At the head end of a guitar's fingerboard the six strings need a support that spaces them and starts their sounding length. The datum is the end face of the fingerboard, at the level of its underside.

The board is 52 mm wide and 7 mm thick here. The support stands on a flat wooden seat at datum level, in the 6 mm between the board and the veneer on the head. The strings' centres are evenly spread over 43 mm. From bass to treble they measure 1.12, 0.91, 0.76, 1.04, 0.83 and 0.72 mm. Their undersides must be 1.3 to 1.5 mm above the board, and the sounding length must start exactly at the board's end.

Beyond it the strings drop toward the tuners by 19 to 24°, and each presses down with up to 33 N. They slide through when tuned. 5,000 a year.

The string should leave its support at one sharp place, the front edge, or the note is unclear and the scale wrong. So each groove is highest at the front, 8.4 mm above the seat and 1.4 mm above the board, and falls away at 15° toward the head.

The grooves are 0.08 mm wider than their strings, which lets the strings slide during tuning without rattling. They are open at the top and 0.8 mm deep at the front, so the thickest string stands a little proud and can be lifted out.

The block fills its place: 52 mm wide, 6 mm thick and 9.2 mm high. The upper rear edge is rounded to 4 mm, which blunts the edge where the strings leave the grooves.

I choose melamine, a hard plastic that resists being cut by the wound strings. It is milled from a blank. String pressure keeps it down, so a spot of glue is enough and it can be replaced.

CAD program (OpenSCAD, mm):

```openscad
// Nut.

$fn = 96;

NUT_W = 52;
BOARD_T_NUT = 7;
NUT_T = 6;
NUT_H = 9.2;
NUT_R = 4;
NUT_ACTION = 1.4;
GROOVE_PLAY = 0.08;
HEAD_ANGLE = 15;
GAUGES = [1.12, 0.91, 0.76, 1.04, 0.83, 0.72];
NUT_SPAN = 43;
NUT_X = [for (k = [0:5]) NUT_SPAN * (k / 5 - 0.5)];
GROOVE_D = [for (gauge = GAUGES) gauge + GROOVE_PLAY];
GROOVE_Z = BOARD_T_NUT + NUT_ACTION;

module profile() {
    steps = $fn / 4;
    polygon(concat(
        [[0, 0], [NUT_T, 0]],
        [for (i = [0:steps])
            [NUT_T - NUT_R + NUT_R * cos(90 * i / steps),
             NUT_H - NUT_R + NUT_R * sin(90 * i / steps)]],
        [[0, NUT_H]]
    ));
}

module groove(d) {
    rotate([90 - HEAD_ANGLE, 0, 0])
        linear_extrude(height = 4 * NUT_T, center = true)
            hull()
                for (y = [d / 2, NUT_T - d / 2])
                    translate([0, y])
                        circle(d = d);
}

module nut() {
    difference() {
        rotate([90, 0, 90])
            linear_extrude(height = NUT_W, center = true)
                profile();
        for (i = [0:len(NUT_X) - 1])  // the grooves fall away at the head's angle
            translate([NUT_X[i], 0, GROOVE_Z])
                groove(GROOVE_D[i]);
    }
}

nut();
```
